Needed: the plate under the right shoe of a walking exoskeleton, 20 a year. Datum is the point on the floor below the ankle joint, which lies outside the foot.

- A 6 mm rubber tread is glued underneath; your part starts on top of it.
- An ankle fork stands on the plate, 28 mm wide and reaching 80 mm fore and aft. Its five M6 threads lie 4.4 mm inboard, at 0, 56 and 72 mm to front and rear. The screws come from below and must not touch the tread.
- The shoe's middle is 67 mm inboard. A heel cup stops it 76 mm behind the datum. Shoes are up to 273 mm long and 90 mm wide.
- Two instep strap bars, 36 and 98 mm inboard, each take three M3 screws from above, at 53, 70 and 87 mm forward.

The floor pushes up with 1,000 N at 130 mm forward, under the shoe's middle.

A thin plate keeps the wearer low, and the fork already stiffens its outer edge, so this is a flat 6 mm sheet of 7075-T6, laser-cut and drilled.

The outline runs from 81 mm behind the datum to 198 mm ahead, which carries a 273 mm shoe from the heel cup to the toe. It reaches 10 mm outboard to back the fork, and about 115 mm inboard to support the shoe. The front outer corner is cut away at a slant, with large radii that won't catch on the floor.

The load stands about 70 mm diagonally from the fork's front corner. Across a 170 mm line through that corner, bending averages 1,000 × 70 / (170 × 6² / 6) = 69 MPa. The corner itself sees more, and should be proof-loaded.

The M6 holes are countersunk from below to 13.4 mm, so the heads stay off the tread. The six M3 threads go straight through the 6 mm plate, without nuts.

The model, in build123d:

```python
"""Right footplate."""

import math
from build123d import *

ANKLE = 75  # ankle axis above the floor
SPLAY = 4
CLEAR = {3: 3.4, 4: 4.5, 5: 5.5, 6: 6.6}
SINK = 2.24  # ISO 10642 head over its thread
CAM_R = 12
PLUNGER_L = 10
SPRING_PLUG = (22, 10)
SPRING_FITTED = 48
FORK_END = CAM_R + PLUNGER_L + SPRING_FITTED + SPRING_PLUG[1]
FORK_SCREWS = (-72, -56, 0, 56, 72)
TREAD_T = 6
SOLE_T = 6
SOLE_MID = -67
INSTEP_Y = -70
INSTEP_SCREW = 31
INSTEP_ROW = (-17, 0, 17)
SOLE = [(10, FORK_END + 1, 3), (-113, FORK_END + 1, 40), (-116, -130, 200), (-110, -198, 42), (-28, -198, 42), (10, -92, 40)]
CUT = Mode.SUBTRACT
XY = Plane.XY
YZ = Plane.YZ


def sin(a):
    return math.sin(math.radians(a))


def cos(a):
    return math.cos(math.radians(a))


def tangent(a, b):
    """The straight from circle a to circle b. A circle is (x, y, r); r is positive where the path turns left."""
    way = math.atan2(b[1] - a[1], b[0] - a[0]) - math.asin((b[2] - a[2]) / math.dist(a[:2], b[:2]))
    return [Vector(x + r * math.sin(way), y - r * math.cos(way)) for x, y, r in (a, b)]


def straights(circles):
    return [tangent(a, b) for a, b in zip(circles, circles[1:])]


def strung(lines, closed=False):
    """Straights, with tangent arcs between them."""
    edges = [Edge.make_line(p, q) for p, q in lines]
    for (p, q), (r, _) in zip(lines, lines[1:] + lines[:closed]):
        if (r - q).length > 1e-5:
            edges.append(Edge.make_tangent_arc(q, q - p, r))
    return edges


def loop(circles):
    """The face inside a belt that runs round the circles."""
    return Face(Wire.combine(strung(straights([*circles, circles[0]]), closed=True))[0])


def rounds(points):
    """The circles that round the corners (x, y, r) of a polygon."""
    circles = []
    for a, (x, y, r), b in zip([points[-1], *points], points, [*points[1:], points[0]]):
        u, v = Vector(x - a[0], y - a[1]).normalized(), Vector(b[0] - x, b[1] - y).normalized()
        centre = Vector(x, y) + (v - u) * (r / abs(u.cross(v).Z))
        circles.append((centre.X, centre.Y, math.copysign(r, u.cross(v).Z)))
    return circles


def corners(points):
    return loop(rounds(points))


def slab(face, plane, low, high, mode=Mode.ADD):
    extrude(plane.offset(low) * face, amount=high - low, dir=plane.z_dir, mode=mode)


def pegs(plane, spots, d, low, high, mode=Mode.ADD):
    with Locations(*[plane.location * Pos(*spot, (low + high) / 2) for spot in spots]):
        Cylinder(d / 2, abs(high - low), mode=mode)


def holes(plane, spots, d, low, high):
    pegs(plane, spots, d, low, high, CUT)


def sinks(plane, spots, d, bore, face, way):
    """90 degree countersinks or lead-ins of diameter d in a face; way is the sign of the direction into it."""
    depth = (d - bore) / 2
    with Locations(*[plane.location * Pos(*spot, face + way * depth / 2) for spot in spots]):
        Cone(*(d / 2, bore / 2)[::way], depth, mode=CUT)


SOLE_TOP = TREAD_T + SOLE_T
FORK_SPOTS = [((SOLE_TOP - ANKLE) * sin(SPLAY) / cos(SPLAY), y) for y in FORK_SCREWS]
INSTEP_BARS = [(SOLE_MID + x, INSTEP_Y) for x in (-INSTEP_SCREW, INSTEP_SCREW)]
INSTEP_SPOTS = [(x, y + along) for x, y in INSTEP_BARS for along in INSTEP_ROW]


def make_left_footplate():
    with BuildPart() as part:
        slab(corners(SOLE), XY, TREAD_T, SOLE_TOP)
        holes(XY, FORK_SPOTS, CLEAR[6], TREAD_T, SOLE_TOP)
        sinks(XY, FORK_SPOTS, 6 * SINK, CLEAR[6], TREAD_T, 1)
        holes(XY, INSTEP_SPOTS, 3, TREAD_T, SOLE_TOP)
    return part.part


shape = make_left_footplate()

with BuildPart() as part:
    add(shape)
    mirror(about=YZ, mode=Mode.REPLACE)

result = part.part
```
